Splashing water must stay out of the encoder at the back of a 40 mm square servo motor, and this part seals the joint between its cover and the flat rear plate. Seen along the axis, the cover's edge has a stop rim 0.8 mm wide and 0.8 high; two corners are hollowed to 4.25 mm radius about (16.3, 16.3) and (-16.3, -16.3), the other two are stepped in to 12.7 mm from both centre lines to clear screws, with no rim along the steps, and the cover's M3 screws pass at 19 mm radius at 150° and 330°. Inside, the encoder reaches 17.6 mm radius at 0° and 180°, on ears 5.4 mm wide that lie 13.8 mm above the plate, on posts that reach 17.3 mm at their feet, and 16.6 mm at 25° and 205°, on ears 5.2 mm wide and 8° long between centres, and all of it turns by ±4° when it is set; 1,000 a year, with traces of grease about.

With a stop rim 0.8 mm high, the rubber must be thicker than that to seal: a 1 mm nitrile sheet is squeezed by a fifth, and the rim, not the rubber, stops the screws. Nitrile stands the grease.

- The outline follows the cover's section 0.95 mm in from its edge, which is 0.15 mm inside the rim, so the sheet drops in without buckling.
- The two stepped corners are cut away, since the joint runs inside those screws.
- The bore is 32 mm. Only where the encoder's ears reach further is it widened, by curved slots long enough for the ±4°. At 0° and 180° the slots are no larger than the ears' sweep: the soft sheet is eased over the ears, and then lies round the posts' feet with 0.3 mm to spare. Elsewhere the seal keeps its width.
- The cover's screws pass through 3.3 mm holes.
- Beside these holes the web is just 0.95 mm wide. A steel-rule die can't cut that cleanly, so the sheet is cut by laser.

The model, in CadQuery:

```python
"""Cover gasket."""

import math
import cadquery as cq

MOTOR_W = 40
BOLT_PCD = 46
BOLT = BOLT_PCD / 2 / math.sqrt(2)
HOLLOW_R, HOLLOW_FLARE, HOLLOW_EDGE_R = 4.25, 15, 1.5  # two corners are round, two hollowed for the bolts
BASE_SCREW_R = 14
BASE_SCREW_ANGLE = 25
BASE_SLOT_ARC = 8
POST_R = 14.9
BOARD_EAR_D = 5.4
GASKET_T = 1
GASKET_INSET = 0.95
COVER_CORNER_R = 4.5
COVER_PCD = 38
COVER_SCREW_ANGLE = 150
COVER_HOLE = 3.3
RELIEF_FROM, RELIEF_R = 12.7, 2.2  # clears the shield's screws


def polar(r, degrees):
    return r * math.cos(math.radians(degrees)), r * math.sin(math.radians(degrees))


def slope(degrees):
    return math.tan(math.radians(degrees))


COVER_SCREWS = [polar(COVER_PCD / 2, COVER_SCREW_ANGLE + a) for a in (0, 180)]


def rounded_polygon(corners):
    """A plate through (x, y, radius) corners."""
    plate = cq.Workplane("XY").polyline([c[:2] for c in corners]).close().extrude(GASKET_T)
    for x, y, r in corners:
        corner = cq.selectors.NearestToPointSelector((x, y, GASKET_T / 2))
        plate = plate.edges("|Z").edges(corner).fillet(r)
    return plate


def motor_corners(corner_r, inset):
    """The motor's section, counter-clockwise: two corners round, two hollowed."""
    half, r = MOTOR_W / 2 - inset, HOLLOW_R + inset
    apex = BOLT - r / math.sin(math.radians(45 + HOLLOW_FLARE)) / math.sqrt(2)
    mouth = apex - (half - apex) * slope(HOLLOW_FLARE)
    edge_r = HOLLOW_EDGE_R - inset
    side = [(half, -half, corner_r - inset), (half, mouth, edge_r), (apex, apex, r), (mouth, half, edge_r)]
    return side + [(-x, -y, r) for x, y, r in side]


def arc_slots(r, angle, arc, width):
    """Two curved slots that lie opposite each other."""
    inner, outer = r - width / 2, r + width / 2
    slots = cq.Workplane("XY")
    for at in (angle, angle + 180):
        start, end = at - arc / 2, at + arc / 2
        (sx, sy), (ex, ey) = polar(r, start), polar(r, end)
        dx, dy = polar(width / 2, start - 90)
        fx, fy = polar(width / 2, end + 90)
        slots = (
            slots.moveTo(*polar(outer, start))
            .threePointArc(polar(outer, at), polar(outer, end))
            .threePointArc((ex + fx, ey + fy), polar(inner, end))
            .threePointArc(polar(inner, at), polar(inner, start))
            .threePointArc((sx + dx, sy + dy), polar(outer, start))
            .close()
        )
    return slots.extrude(GASKET_T)


def cover_reliefs(end=MOTOR_W / 2 + 3):
    """Two rounded squares on the cover's round corners."""
    middle, size = (RELIEF_FROM + end) / 2, end - RELIEF_FROM
    return (
        cq.Workplane("XY")
        .pushPoints([(middle, -middle), (-middle, middle)])
        .rect(size, size)
        .extrude(GASKET_T)
        .edges("|Z")
        .fillet(RELIEF_R)
    )


COVER_GASKET_BORE = 32

gasket = (
    rounded_polygon(motor_corners(COVER_CORNER_R, GASKET_INSET))
    .cut(cover_reliefs())
    .cut(arc_slots(POST_R, 0, BASE_SLOT_ARC, BOARD_EAR_D))
    .cut(arc_slots(BASE_SCREW_R, BASE_SCREW_ANGLE, 2 * BASE_SLOT_ARC, BOARD_EAR_D))
    .faces(">Z")
    .workplane(origin=(0, 0, 0))
    .hole(COVER_GASKET_BORE)
    .pushPoints(COVER_SCREWS)
    .hole(COVER_HOLE)
)

result = gasket
```
